- A ring in the stator stack of a turbomolecular pump: holds two neighbouring vane rings apart and centres the lower one.
- Vane rings: split in halves, 123.8 outside, rims 0.5 thick, repeating every 11 mm. Each pump has two of these spacer rings; the vane rim on top of the upper one is 1 thick.
- Ring below: offers a 123.92 spigot, 1.5 high, with the vane rim lying on its end. The ring above has a 124 socket that reaches 1 mm past its own vane rim.
- Inside, rotor blades 120 across run at 58,800 rpm; outside is a 126 housing bore.
- The stack is clamped with up to 25 kN.
- Gas trapped between stack and housing must escape here, about halfway up the blade rows.
- High vacuum; 2,000 a year.

The clamping force must pass through the vane rims, or the halves come loose. The ring is therefore 10.5 high, which with a 0.5 rim makes the 11 mm pitch. A skirt hangs 1.5 below its foot: it surrounds the rim and laps 1 mm over the spigot below, whose 1.5 height keeps the skirt from landing first.

The top repeats the 123.92 spigot. The 123.8 vane rim on its end is the smallest bearing area, π/4 · (123.8² − 121.5²) = 443 mm², so 25 kN gives 56 MPa. Aluminium 6061-T6 carries that easily and turns cleanly.

The 121.5 bore clears the blades by 0.75; the 125.8 outside drops freely into the housing.

Two 1.5 holes, opposite each other and 4.5 up, empty the room behind the stack. They belong in the two middle rings only, because vents further apart would let more gas bypass the blades.

The part in build123d (millimetres):

```python
"""Middle spacer."""

from collections import namedtuple
from math import cos, radians, sin
from build123d import *

SLIP = 0.04
PLAY = 0.2
Vanes = namedtuple("Vanes", "count angle sheet spoke slot tip")
Stage = namedtuple("Stage", "pitch hub blades blade_angles blade_h blade_t vanes")
MIDDLE = Stage(pitch=11, hub=70, blades=32, blade_angles=(34, 19), blade_h=5, blade_t=(0.7, 0.5), vanes=Vanes(22, 30, 0.5, 1.2, 0.6, 59))
SPACER_D = 126
SPACER_BORE = 121.5
NEST_D = 124
NEST_H = 1.5
NEST_LAP = 1
VENT_D, VENT_UP, VENT_ANGLES = 1.5, 4.5, (90, 270)  # empty the room behind the stack; in the two middle spacers only, lest gas bypass the blades


def polar(r, angle, z=0):
    return r * cos(radians(angle)), r * sin(radians(angle)), z


def side(angle, r, z):
    """A face that looks away from the pump's axis, with its y upward."""
    return Plane(polar(r, angle, z), x_dir=polar(1, angle + 90), z_dir=polar(1, angle))


def half_section(*corners):
    """The outline of a turned piece, as (diameter, height)."""
    Polygon(*[(d / 2, z) for d, z in corners], align=None)


stage = MIDDLE
vents = VENT_ANGLES

outside, nest, top, skirt = SPACER_D - PLAY, NEST_D - 2 * SLIP, stage.pitch - stage.vanes.sheet, stage.vanes.sheet + NEST_LAP
with BuildPart() as part:
    with BuildSketch(Plane.XZ):
        half_section((SPACER_BORE, 0), (NEST_D, 0), (NEST_D, -skirt), (outside, -skirt),
                     (outside, top - NEST_H), (nest, top - NEST_H), (nest, top), (SPACER_BORE, top))
    revolve()
    for angle in vents:
        with Locations(side(angle, outside / 2, VENT_UP)):
            Hole(VENT_D / 2, outside - SPACER_BORE)

result = part.part
```
